Design the motor's pulley for a robot's forearm drive: a toothed belt, HTD 5M, 350 mm long and 9 mm wide.

Datum is the motor's flange face. The 14 mm shaft has a collar at 5 mm and ends at 18 mm. Its 5 mm wide key runs from 7 to 17 mm and stands 9.1 mm from the axis; the shaft has no end thread. The belt runs between 6.75 and 15.75 mm. The driven pulley has 44 teeth and a single rim, on the motor's side of the belt. Centres can be set from 83.3 to 84.9 mm.

The driven pulley must reach 3,420 rpm, and the motor may turn at 6,000. Torque is 1.27 N m, with peaks of about 4, and reverses constantly, so nothing may work loose. Low inertia helps. One per robot makes 400 a year.

Belt and centres leave one tooth count. With 28 teeth the belt measures 2 × 84 + 180 + 1.9 = 349.9 mm; with 27 or 29 the centres fall outside the range. The motor then turns at 3,420 × 44 / 28 = 5,370 rpm.

The pulley is 13 mm wide and fills the shaft from collar to end. Its one rim, 48 mm across and 1.5 mm thick, lies at the outer end. With the driven pulley's rim on the other side, the belt is held both ways with 0.25 mm to spare at each.

A keyway takes the torque. An M3 set screw bears on the key, from the bottom of a tooth groove, and sits 2.4 mm below that bottom, clear of the belt. It goes in with thread locker, so the reversing torque can't work it loose.

Aluminium 6061 keeps the inertia low: even 4 N m is only 180 N at the belt. The blank is turned and broached, and the grooves are milled.

CAD program (FreeCAD, mm):

```python
"""Roll motor pulley. Its outer end is at z = 0, 18 mm from the motor's flange face, and z runs toward the motor."""

import math
import FreeCAD as App
import Part
from FreeCAD import Vector

X = Vector(1, 0, 0)
Z = Vector(0, 0, 1)
ORIGIN = Vector(0, 0, 0)


def keyway_top(shaft, key):
    """From the axis to the roof of a DIN 6885 keyway."""
    return shaft / 2 + {2: 1, 3: 1.4, 5: 2.3, 6: 2.8}[key]


BELT_PITCH = 5
PITCH_LINE = 0.57
PULLEY_W, RIM_T, GROOVE_D, TOOTH_DEPTH = 13, 2, 3.2, 2.2
EDGE = 0.3
SCREW_D = 3


def make_pulley(teeth, bore, key):
    """A toothed pulley with one rim, at z = 0; the two of a belt face each other. A key drives it, and a set screw bears on the key."""
    tip = round(teeth * BELT_PITCH / math.pi - 2 * PITCH_LINE, 2)
    tip_r, rim_r, bore_r = tip / 2, round(tip + 5) / 2, bore / 2
    boss_r = bore_r + 1.2

    # Outside and bore as (radius, z); square outer corners are chamfered by EDGE
    contour = [
        (bore_r + EDGE, 0),
        (boss_r, 0),
        (boss_r, 0.5),
        (rim_r - EDGE, 0.5),
        (rim_r, 0.5 + EDGE),
        (rim_r, RIM_T - EDGE),
        (rim_r - EDGE, RIM_T),
        (tip_r, RIM_T),
        (tip_r, PULLEY_W - EDGE),
        (tip_r - EDGE, PULLEY_W),
        (bore_r + EDGE, PULLEY_W),
        (bore_r, PULLEY_W - EDGE),
        (bore_r, EDGE),
    ]
    points = [Vector(r, 0, z) for r, z in contour]
    wheel = Part.Face(Part.makePolygon(points + points[:1])).revolve(ORIGIN, Z, 360)

    # Belt grooves, round at the bottom and open outward
    r = GROOVE_D / 2
    x0, x1 = tip_r - TOOTH_DEPTH + r, rim_r + 1
    a, b = Vector(x0, r, RIM_T), Vector(x0, -r, RIM_T)
    c, d = Vector(x1, -r, RIM_T), Vector(x1, r, RIM_T)
    outline = Part.Wire([
        Part.Arc(a, Vector(x0 - r, 0, RIM_T), b).toShape(),
        Part.LineSegment(b, c).toShape(),
        Part.LineSegment(c, d).toShape(),
        Part.LineSegment(d, a).toShape(),
    ])
    groove = Part.Face(outline).extrude(Vector(0, 0, PULLEY_W))
    wheel = wheel.cut([groove.rotated(ORIGIN, Z, i * 360 / teeth) for i in range(teeth)])

    keyway = Part.makeBox(keyway_top(bore, key), key, PULLEY_W, Vector(0, -key / 2, 0))
    wheel = wheel.cut(keyway)

    # The set screw's hole runs from the teeth into the keyway
    screw_hole = Part.makeCylinder(SCREW_D / 2, tip_r, Vector(0, 0, PULLEY_W / 2 + 1), X)
    return wheel.cut(screw_hole).removeSplitter()


result = make_pulley(teeth=28, bore=14, key=5)
Part.show(result)
```
